- Two of these join a robot's sprung front bumper to its ball carriages; 40 are needed a year.
- Datum: centre of the carriage's top face. The carriage is 32 mm wide and 59 mm long, with four M3 threads on a 25 mm square.
- The bumper's carrier plate lies 44 mm above that face, with four 3.4 mm holes on the same square.
- The post also works a safety switch. At rest it holds the switch's lever pressed, 30 mm ahead of the datum, 9 mm above it and 16 mm to the robot's left. When the bumper is pushed back, the post moves away and lets the lever go.
- The bumper moves 8 mm. Its springs push with up to 40 N in all, and a knock may come at one end only.
- Both posts must be equally high, or the bumper sits skewed.

The loads are small, so the post is shaped by what it touches. A solid block of 6061 gives a stiff column and a flat face for the lever in one piece, where a folded bracket would need a separate tab.

I saw it from 60 × 35 mm flat bar to a length of 44 mm. Only that cut sets the height, so a pair cut at one stop setting matches. The bar's 60 mm side puts the front face 30 mm ahead of the centre, where the lever waits. Its 35 mm side reaches 17.5 mm out, enough for a lever tip at 16 mm. No side needs milling.

Four 3.4 mm holes run right through on the 25 mm square, so long screws clamp carrier, post and carriage together. At 44 mm they are 13 diameters deep, so they are drilled from both ends to meet in the middle.

The part in build123d (millimetres):

```python
"""Bumper post."""

from collections import namedtuple
from build123d import *

UP = (Align.CENTER, Align.CENTER, Align.MIN)
CLEAR = {3: 3.4, 4: 4.5, 5: 5.5, 6: 6.6, 8: 9}  # ISO 273 medium
Rail = namedtuple("Rail", "length width high waist pitch screw head sink top gap across long block holes deep")  # a profile rail, its counterbores, its carriage and the threads in that
SLOT_Z = (177, 225)
MOUNT_Z, FRONT_PLATE_T = 106, 8
MOUNT_TOP = MOUNT_Z + FRONT_PLATE_T
CARRIER_T = 3
BUMPER_RAIL = Rail(90, 15, 10, 12.6, 40, 3, 6, 4.5, 16, 4, 32, 58.8, 43.4, 25, 4)  # miniature 15 with a long carriage
POST = (60, 35)
CARRIER_Z = SLOT_Z[0] - CARRIER_T

with BuildPart() as part:
    Box(*POST, CARRIER_Z - MOUNT_TOP - BUMPER_RAIL.top, align=UP)
    with GridLocations(BUMPER_RAIL.holes, BUMPER_RAIL.holes, 2, 2):
        Hole(CLEAR[3] / 2)

result = part.part
```
